Once its air fittings are out, the cup gripper on our coffee robot should come off with one key, from the front. This piece stays on the gripper and makes that possible.

Zero is the flat face that it lands on: a 63 mm round plate with a central recess 20 mm across and 3 mm deep, and four M4 threads, 10 mm deep, at (±7, ±24). Nothing else may stand out below zero.

The gripper's body is 52 mm along x and 36 mm along y. Its back has a 26 mm centring recess 3 mm deep, and two M5 threads 10 mm deep at (±18, 0), which can only be reached from behind.

Keep it thin, since it moves the load further out. It carries at most 6 kg and sees coffee and wiping. One for each robot, 500 a year.

The two sets of screws have to go in from opposite sides. The M5 screws enter from below before the gripper is fitted, so their heads are sunk 5.5 mm into the underside. The M4 screws enter from the front. At y = ±24 their 8 mm counterbores start at y = 20, clear of the gripper's body, which ends at y = 18. A key therefore reaches them with the gripper in place.

At 8 mm thick, 2.5 mm of metal remains under the M5 heads and 3.5 mm under the M4 heads, enough for a 6 kg load. The edge is 63 mm across, level with the plate below.

Bosses 2 mm high centre it on both sides, 20 mm below and 26 mm above, so the screws only clamp it and set the angle. It is turned from 6061 bar, drilled from both sides on the mill and anodised.

The model, in build123d:

```python
"""Gripper plate."""

import math
from build123d import *

LEAD_IN = 0.5
FIT = 0.04
PILOT = 63
GRIPPER_PLATE_T = 8
PLATE_SCREWS = [(x, y) for x in (-7, 7) for y in (-24, 24)]
GRIPPER_SCREWS = [(-18, 0), (18, 0)]
METRIC = {2: (0.4, 2.4, 3.8, 1.5), 2.5: (0.45, 2.9, 4.5, 2), 3: (0.5, 3.4, 5.5, 2.5), 4: (0.7, 4.5, 7, 3), 5: (0.8, 5.5, 8.5, 4), 6: (1, 6.6, 10, 5)}
COUNTERBORE, HEAD_ROOM = {3: 6, 4: 8, 5: 9.5, 6: 11}, {4: 4.5, 5: 5.5, 6: 6.5}
FLIP = Rot(180, 0, 0)


def chamfered(corners):
    """An outline of (r, z) points; a corner (r, z, c) is broken by c."""
    points = []
    for k, (r, z, *c) in enumerate(corners):
        for other in (corners[k - 1], corners[(k + 1) % len(corners)]) if c else ():
            share = c[0] / math.dist((r, z), other[:2])
            points.append((r + (other[0] - r) * share, z + (other[1] - z) * share))
        points += [] if c else [(r, z)]
    return points


def half_section(corners):
    """The face that a round piece is revolved from."""
    return Face(Wire.make_polygon([(r, 0, z) for r, z in chamfered(corners)]))


PLATE_PILOT, PLATE_PILOT_H, GRIPPER_PILOT = 20, 2, 26


def gripper_plate_outline():
    top = GRIPPER_PLATE_T
    return [(0, -PLATE_PILOT_H), ((PLATE_PILOT - FIT) / 2, -PLATE_PILOT_H, LEAD_IN), ((PLATE_PILOT - FIT) / 2, 0), (PILOT / 2, 0, LEAD_IN), (PILOT / 2, top, LEAD_IN),
            ((GRIPPER_PILOT - FIT) / 2, top), ((GRIPPER_PILOT - FIT) / 2, top + PLATE_PILOT_H, LEAD_IN), (0, top + PLATE_PILOT_H)]


with BuildPart() as plate:
    revolve(half_section(gripper_plate_outline()), Axis.Z)
    with Locations(*[(x, y, GRIPPER_PLATE_T) for x, y in PLATE_SCREWS]):
        CounterBoreHole(METRIC[4][1] / 2, COUNTERBORE[4] / 2, HEAD_ROOM[4])
    with Locations(*[Pos(x, y) * FLIP for x, y in GRIPPER_SCREWS]):
        CounterBoreHole(METRIC[5][1] / 2, COUNTERBORE[5] / 2, HEAD_ROOM[5])

result = plate.part
```
